This plate carries a small hand-set slide under a machine's bracket. Datum: centre of its underside, x along the slide, y across, z up.

- Below: two end blocks, 22 long and 74 wide, with inner faces at x ±59.5. M6 screws come up through them at (±70.5, ±30) and stand 10.8 out of the blocks. Between the blocks a rail lies flat against the underside, and no bolt may touch it.
- Above: the bracket, 8 to 12 thick, covers the plate. M12 × 25 bolts come down through it at x −33 and +27, y 0.
- Before the bracket covers it, the fitter needs to reach an M5 set screw from above at (−75, 0), with its key.

Loads: 2,800 N upward from the rail, 700 N along x, and a 100 N sideways knock 152 below the datum. The whole slide may weigh 2.5 kg. Damp surroundings. 50 a year.

The bolts set the thickness. Through an 8 mm bracket an M12 × 25 reaches 17 mm down, so a plate of 18 keeps its tip 1 mm off the rail. Through a 12 mm bracket 13 mm of bolt still enters, which gives about one diameter of thread behind its chamfered tip.

The knock tips the plate with 100 × 170 = 17 N·m. Over the half width of 37.5 that puts about 450 N on the two bolts together, which is little.

Aluminium 6061 keeps the block of 160 × 75 × 18 at 0.58 kg, where steel would take 1.7 kg of the 2.5 allowed. It is milled from flat bar in two set-ups and anodised against the damp.

The four M6 threads are blind and 13 deep, which clears the screws' 10.8. A plain 6 mm hole lets the set screw and its key through. It leaves 2 mm to the plate's end, where nothing pulls.

The part in CadQuery (millimetres):

```python
"""Base plate."""

import math
import cadquery as cq

M6_D, M6_PITCH = 6, 1
M12_D = 12
LEAD_IN = 0.3  # chamfer at the mouth of every seat and tapped hole
DRILL_POINT = 140
TAP_RUN_OUT = 2  # pitches of drilled hole beyond a blind thread
STROKE = 50
CARRIAGE_L = 69
SPAN = CARRIAGE_L + STROKE  # between the end blocks
BOLT_Y = 30  # the two rows of M6 screws in the end blocks
BASE_L, BASE_W, BASE_T = 160, 75, 18
BASE_TAP = 13
HOST_BOLT_X, HOST_BOLT_PITCH = -33, 60
END_L = 22
COLLAR_ROOM_DEPTH = 12.5
KEY_HOLE_D = 6  # passes the M5 set screw and its key
BUSH_T = 1
COLLAR_L = 10
END_PLAY = 0.1
END_X = SPAN / 2
FLANGE_X = END_X + END_L
BUSH_X = FLANGE_X - COLLAR_ROOM_DEPTH
THRUST_X = BUSH_X + BUSH_T + END_PLAY / 2
COLLAR_X = THRUST_X + COLLAR_L / 2
SIDES = (-1, 1)
BASE_HOLES = [(i * (END_X + END_L / 2), j * BOLT_Y) for i in SIDES for j in SIDES]
HOST_HOLES = [(HOST_BOLT_X + k * HOST_BOLT_PITCH, 0) for k in range(2)]
BASE_KEY_HOLE = [(-COLLAR_X, 0)]


def point_length(d):
    return d / 2 / math.tan(math.radians(DRILL_POINT / 2))


def tapped(d, pitch, depth):
    """A blind tapped hole, up from the origin, with a lead-in and the drill's point."""
    r = d / 2
    drill_d = d - pitch
    drill_depth = depth + TAP_RUN_OUT * pitch
    return (
        cq.Workplane("XZ")
        .polyline(
            [
                (0, 0),
                (r + LEAD_IN, 0),
                (r, LEAD_IN),
                (r, depth),
                (drill_d / 2, depth),
                (drill_d / 2, drill_depth),
                (0, drill_depth + point_length(drill_d)),
            ]
        )
        .close()
        .revolve(360, (0, 0), (0, 1))
        .val()
    )


base_tap = tapped(M6_D, M6_PITCH, BASE_TAP)
base_taps = (
    cq.Workplane("XY")
    .pushPoints(BASE_HOLES)
    .eachpoint(lambda loc: base_tap.moved(loc))
)

result = (
    cq.Workplane("XY")
    .box(BASE_L, BASE_W, BASE_T, centered=(True, True, False))
    .cut(base_taps)
    .faces(">Z")
    .workplane(origin=(0, 0, 0))
    .pushPoints(HOST_HOLES)
    .cskHole(M12_D, M12_D + 2 * LEAD_IN, 90)
    .faces(">Z")
    .workplane(origin=(0, 0, 0))
    .pushPoints(BASE_KEY_HOLE)
    .cskHole(KEY_HOLE_D, KEY_HOLE_D + 2 * LEAD_IN, 90)
)
```
